A sprung hand clamp holds a funnel on its base; this is its upper half, with the thumb's handle. Datum is the funnel's axis at the top face of its flange, which is 61 mm across with a 53 mm neck above. The clamp slides on from the side. Its 5 mm hinge pin lies 41 mm behind the axis and 11.5 mm below datum. The lower half, 54 mm wide, fits between this part's sides. Two studs with 3.1 mm shanks are riveted in, 5.5 mm below datum and 102° to either side of the opening; their inner heads, 1.5 mm high, meet the flange. The spring gives 3.7 N·m closed and 5.0 N·m open, and the thumb presses with up to 55 N. Steam and 180 °C; 2,400 a year.

One sheet can be fork, hinge and handle. I use 3 mm 6061, laser blanked, pressed while in soft T4, then aged to T6 and anodised. The channel opens along one pull, so the tools stay simple.

The slot is 54 mm wide for the 53 mm neck, and its mouth opens by nearly 9° on each side. A rounded bead crosses the fork on the funnel's axis and stands 0.5 mm below the sheet. It presses on the flange's centre line, so the funnel is not tilted. From there the tips rise at 8° as ramps that ride up on the flange.

The cheeks flare past the flange, leaving 1.5 mm for the studs' heads. At the rear they run parallel, 55 mm apart inside, which gives the lower half 0.5 mm on each side. There they deepen into ears for the pin, with 5.2 mm holes.

The thumb plate is 103 mm long and slopes down at 38°. The cheeks continue along it as rims and stiffen it.

The model, in FreeCAD:

```python
"""Upper jaw.

The origin is on the funnel's axis at the sheet's inner face, 0.5 mm above the datum on the flange; x runs toward the fork's tips.
"""

import FreeCAD as App
import Part
from FreeCAD import Vector
from math import cos, radians, sin, tan

FLANGE_D = 61
BASE_T = 11.5
FLANGE_TOP = 11.5
JAW_T, JAW_R, KINK_R, CORNER_R, SWEEP_R = 3, 3, 12, 2, 40
FORK_W, FORK_SHIFT, CHEEK = 54, -4, 35
BEAD_H, BEAD_SLOPE, BEAD_R = 0.5, 8, 20  # a bead across each fork presses on the flange's centre line; the upper tips rise on as ramps
FORK_LEAD = 8
PIN_X, PIN_Z, EAR_R = -41, -(FLANGE_TOP + BASE_T) / 2 - BEAD_H, 7.5
PIN_D = 5
PIN_HOLE = 5.2
UPPER_W, UPPER_FLARE, UPPER_TIP, UPPER_REAR, UPPER_CHEEK, UPPER_CHEEK_END = 61, 12, 18, -65, -11, -6
THUMB_X, THUMB_SLOPE, THUMB_R, THUMB_NECK, THUMB_L, THUMB_ROOT_W, THUMB_W = -68, 38, 25, -82, 103, 44, 26
THUMB_ROOT_DEPTH, THUMB_ROOT_R, THUMB_DEPTH = 8, 18, 4  # the cheeks run on as rims along the thumb plate
GUIDE_Z = -6
RIVET_D = 3.1
FORM_FRONT, FORM_DEPTH, THUMB_RUN = 30, 110, 120  # how far the pressed channels run on before they are trimmed
GUIDES = [Vector(cos(radians(side * (90 + UPPER_FLARE))), sin(radians(side * (90 + UPPER_FLARE))), 0) for side in (-1, 1)]


def outline(corners, mirrored=False, inset=0):
    """A face from (x, y) or rounded (x, y, radius) corners; mirrored: they are its half on one side of x.

    inset draws the sides of an anticlockwise outline inwards.
    """
    corners = corners + [(x, -y, *radius) for x, y, *radius in corners[::-1]] * mirrored
    points = [Vector(corner[0], corner[1], 0) for corner in corners]
    bends = []
    for i, (x, y, *radius) in enumerate(corners):
        along = (points[i] - points[i - 1]).normalize()
        onward = (points[(i + 1) % len(points)] - points[i]).normalize()
        inwards = Vector(0, 0, 1).cross(along + onward)
        point = points[i] + inwards * (inset / (1 + along.dot(onward)))
        if radius:
            half = along.getAngle(onward) / 2
            r = radius[0] - inset if along.cross(onward).z > 0 else radius[0] + inset
            middle = point + (onward - along).normalize() * (r / cos(half) - r)
            bends.append([point - along * (r * tan(half)), middle, point + onward * (r * tan(half))])
        else:
            bends.append([point])
    edges = []
    for i, bend in enumerate(bends):
        edges.append(Part.LineSegment(bends[i - 1][-1], bend[0]).toShape())
        if len(bend) == 3:
            edges.append(Part.Arc(*bend).toShape())
    return Part.Face(Part.Wire(edges))


def plan_prism(face, depth):
    """A plan, extruded by depth both up and down."""
    return face.translated(Vector(0, 0, -depth)).extrude(Vector(0, 0, 2 * depth))


def side_prism(face, depth):
    """A side view, stood up in XZ and extruded by depth to both sides."""
    return plan_prism(face, depth).rotated(Vector(0, 0, 0), Vector(1, 0, 0), 90)


def on_thumb(along, depth=0):
    """A point of the thumb plate's side view, from its bend and its outer face."""
    slope = radians(THUMB_SLOPE)
    return (THUMB_X - along * cos(slope) + depth * sin(slope), JAW_T - along * sin(slope) - depth * cos(slope))


def fork(width, flare):
    """Half plan of a fork: cheeks that flare past the flange from the parallel ears."""
    lean = radians(flare)
    kink = (width / 2 * cos(lean) - CHEEK) / sin(lean)
    return [(FORM_FRONT, width / 2 + (FORM_FRONT - kink) * tan(lean)), (kink, width / 2, KINK_R)]


BEAD_DIP = BEAD_H + BEAD_R * (1 / cos(radians(BEAD_SLOPE)) - 1)
BEAD_L = BEAD_DIP / tan(radians(BEAD_SLOPE))
BEAD = [(0, JAW_T - BEAD_DIP, BEAD_R), (-BEAD_L, JAW_T, BEAD_R)]
THUMB_OUT = on_thumb(THUMB_RUN)
UPPER_FORM = (
    [(FORM_FRONT, JAW_T + (FORM_FRONT - BEAD_L) * tan(radians(BEAD_SLOPE))), *BEAD, (THUMB_X, JAW_T, THUMB_R), THUMB_OUT],
    [*fork(UPPER_W, UPPER_FLARE), (UPPER_REAR, UPPER_W / 2, THUMB_R), (THUMB_NECK, THUMB_ROOT_W / 2, SWEEP_R), (THUMB_OUT[0], THUMB_W / 2)],
)
EAR = [(PIN_X + EAR_R, PIN_Z - EAR_R, 6), (PIN_X - PIN_D, PIN_Z - EAR_R, EAR_R)]


def jaw_form(back, half_plan, inset):
    """A jaw's pressed channel as a solid: its outside at inset 0, its inside at JAW_T."""
    side = outline([*back, (back[-1][0], -FORM_DEPTH), (FORM_FRONT, -FORM_DEPTH)], inset=inset)
    plan = outline(half_plan, True, inset)
    form = side_prism(side, 2 * FORM_DEPTH).common(plan_prism(plan, 2 * FORM_DEPTH))
    shoulders = [e for e in form.Edges if e.BoundBox.XLength > 0.1 and e.CenterOfMass.z > inset + 1 - FORM_DEPTH]
    return form.makeFillet(JAW_R + JAW_T - inset, shoulders)


def jaw(form, side, tip):
    """A forked jaw: the channel, trimmed to its side view and slotted for the funnel."""
    piece = jaw_form(*form, 0).cut(jaw_form(*form, JAW_T))
    piece = piece.common(side_prism(outline(side), FORM_DEPTH))
    pin = Part.makeCylinder(PIN_HOLE / 2, 2 * FORM_DEPTH, Vector(PIN_X, -FORM_DEPTH, PIN_Z), Vector(0, 1, 0))
    piece = piece.cut(pin)

    lead = FORM_FRONT * tan(radians(FORK_LEAD)) * (tip - BEAD_L / 2) / (FORM_FRONT - BEAD_L / 2)
    half_plan = [
        (FORK_SHIFT, FORK_W / 2),
        (BEAD_L / 2, FORK_W / 2),
        (tip, FORK_W / 2 + lead, CORNER_R),
        (tip, FLANGE_D),
        (THUMB_OUT[0], FLANGE_D),
    ]
    plan = plan_prism(outline(half_plan, True), 2 * FORM_DEPTH)
    # the round end of the slot
    slot_end = Part.makeCylinder(FORK_W / 2, 4 * FORM_DEPTH, Vector(FORK_SHIFT, 0, -2 * FORM_DEPTH), Vector(0, 0, 1), 180)
    plan = plan.cut(slot_end.rotated(Vector(FORK_SHIFT, 0, 0), Vector(0, 0, 1), 90))
    return piece.common(plan)


clear = 2 * JAW_T
cheek = [(UPPER_TIP, UPPER_CHEEK_END, CORNER_R), (FORK_SHIFT, UPPER_CHEEK, THUMB_R), (PIN_X + EAR_R, UPPER_CHEEK, CORNER_R), *EAR]
rim = [(*on_thumb(0, THUMB_ROOT_DEPTH), THUMB_ROOT_R), (*on_thumb(THUMB_L, THUMB_DEPTH), CORNER_R), on_thumb(THUMB_L, -clear)]
piece = jaw(UPPER_FORM, [(UPPER_TIP, clear), *cheek, *rim, (THUMB_X, clear)], UPPER_TIP)
for out in GUIDES:
    start = out * (CHEEK - JAW_T - 1) + Vector(0, 0, GUIDE_Z)
    piece = piece.cut(Part.makeCylinder(RIVET_D / 2, JAW_T + 2, start, out))

result = piece
Part.show(result)
```
